An optical encoder sits just below a greased bearing and the windings of a motor. Keep grease and electrical noise away from it.

Datum: motor axis, and the underside of a fixed collar at z = 0, radius 31 to 45.5, round an earthed hub of anodised aluminium. The collar has six M2.5 threads on radius 35.5, from 0°; their screws also carry the encoder board, whose back hangs at z = −2 and must not be touched except at the screws. Two read heads have posts 8 × 23 mm that seat on the collar itself, centred on radius 36 at 90° and 270°, long side tangential. A rotating ring of inner radius 55.5 surrounds the space, and another of inner radius 54 turns below z = −1.8. Both run true within 0.3. Dry room, 500 a year.

I need a thin, flat, conductive ring against the collar. It has to be earthed to keep electrical noise away, so the collar's underside must be left free of anodising where the ring lies. Steel also draws off magnetic stray fields, which aluminium lets through when they are steady. So it is 1 mm DC01 sheet, laser cut, tumbled and zinc plated.

One millimetre of steel leaves 1 mm to the board's back. A brass spacer on each screw, 5 mm across with a 2.7 mm bore and 1 mm thick, fills that gap. So the board's own screws hold the shield, through 2.9 mm holes.

The bore is 62.6, 0.3 clear of the hub. The outside radius is 54.5. That leaves 1 mm to the ring around it and overlaps the lower ring by 0.5, with 0.8 mm between them in height, so grease has no straight way down.

The heads must seat on the collar and not on sheet metal, so two notches, 24.2 wide and reaching out to 40.6 from the axis, clear their posts by 0.6. Outside the notches the ring stays closed.

The part in FreeCAD (millimetres):

```python
"""Shield. Here z = 0 is its lower face, 1 mm below the collar; its upper face, at z = 1, lies on the collar."""

from math import cos, radians, sin
import FreeCAD as App
import Part
from FreeCAD import Vector

CLEARANCE = {2: 2.4, 2.5: 2.9, 3: 3.4, 4: 4.5, 5: 5.5, 6: 6.6, 8: 9}
POST_R = 31
SHIELD_T, SHIELD_IN, SHIELD_OUT = 1, POST_R + 0.3, 54.5
HEAD_X = 36
HEAD_POST_W = 8
HEAD_POST_L = 23
HEAD_PLAY = 0.6
BOARD_HOLES = (35.5, 6, 0)  # r, count, start: holes on a circle, the first at the angle start


def polar(r, angle, z=0):
    return Vector(r * cos(radians(angle)), r * sin(radians(angle)), z)


def ring(pattern, z=0):
    r, count, start = pattern
    return [polar(r, start + 360 * k / count, z) for k in range(count)]


BOARD_SCREWS = ring(BOARD_HOLES)
HEAD_NOTCH_L, HEAD_NOTCH_W, HEAD_NOTCH_R = HEAD_POST_L + 2 * HEAD_PLAY, 2 * (HEAD_X + HEAD_POST_W / 2 + HEAD_PLAY), 1.5


def encoder_ring(inside, outside, hole_d, thickness):
    """A ring under the hub's collar, notched for the posts of the two detector heads."""
    # The bore is turned so that its seam falls in a notch
    bore = Part.makeCylinder(inside, thickness).rotated(Vector(0, 0, 0), Vector(0, 0, 1), 90)
    notch = Part.makeBox(HEAD_NOTCH_L, HEAD_NOTCH_W, thickness, Vector(-HEAD_NOTCH_L / 2, -HEAD_NOTCH_W / 2, 0))
    corners = [e for e in notch.Edges if e.BoundBox.ZLength > thickness / 2]
    notch = notch.makeFillet(HEAD_NOTCH_R, corners)
    body = Part.makeCylinder(outside, thickness).cut(bore).cut(notch)
    for at in BOARD_SCREWS:
        body = body.cut(Part.makeCylinder(hole_d / 2, thickness, at))
    return body.removeSplitter()


shield = encoder_ring(SHIELD_IN, SHIELD_OUT, CLEARANCE[2.5], SHIELD_T)

result = shield
Part.show(result)
```
